- Holds a pivot bush in one side plate of a rocker that tilts a heavy boom.
- The rocker's side plate is 35 mm thick; its inner face is 95 mm from the rocker's middle plane.
- A fixed pedestal plate stands outside it, its face 165 mm from that plane.
- Inside it an arm turns on the same pin; the flange of the arm's bush ends 94 mm from that plane.
- The bush takes a 140 mm pin. Its body is 160 mm in diameter and 58 mm long, with a 9 mm flange, 200 mm across, that must run towards the pedestal.
- Radial load: up to about 530 kN, with slow swings of less than 20°.
- The seats of both side plates must line up on one pin.
- Hot, dusty surroundings.
- 24 a year.

The arm leaves only 95 - 94 = 1 mm inside the plate, so the hub starts flush with the plate's inner face. From plate to pedestal there are 165 - 95 = 70 mm. The bush's flange takes 9 and I want 1 mm of side play, so the hub is 60 mm long. That also holds the whole 58 mm bush body, which the 35 mm plate alone could not.

The outside is 230 mm. This leaves a 35 mm wall round the 160 mm seat and lets the flange land fully on the end face. The hub passes through the side plate and is welded there; the load bears on the plate with 530,000/(230 × 35) = 66 MPa.

I turn it from thick-walled S355 tube, which welds readily and wastes little in the bore. The bore keeps some stock. Once the rocker is welded, both hubs are bored and ground in line, because welding would pull finished seats out of line.

The model, in CadQuery:

```python
"""Rocker hub, its bore drawn as finished after welding. z = 0 is the inner end, 95 mm from the rocker's middle plane; the bush's flange lies on the other end."""

import cadquery as cq

PIN_A = 140
BUSH_WALL = 10
ROCKER_HUB = 60

ROCKER_BOSS_A = 230
d = ROCKER_BOSS_A
bore = PIN_A + 2 * BUSH_WALL
length = ROCKER_HUB
lead = 1

# free ends and the bore have a lead-in chamfer
result = (
    cq.Workplane("XY")
    .circle(d / 2)
    .circle(bore / 2)
    .extrude(length)
    .faces("|Z")
    .edges()
    .chamfer(lead)
)
```
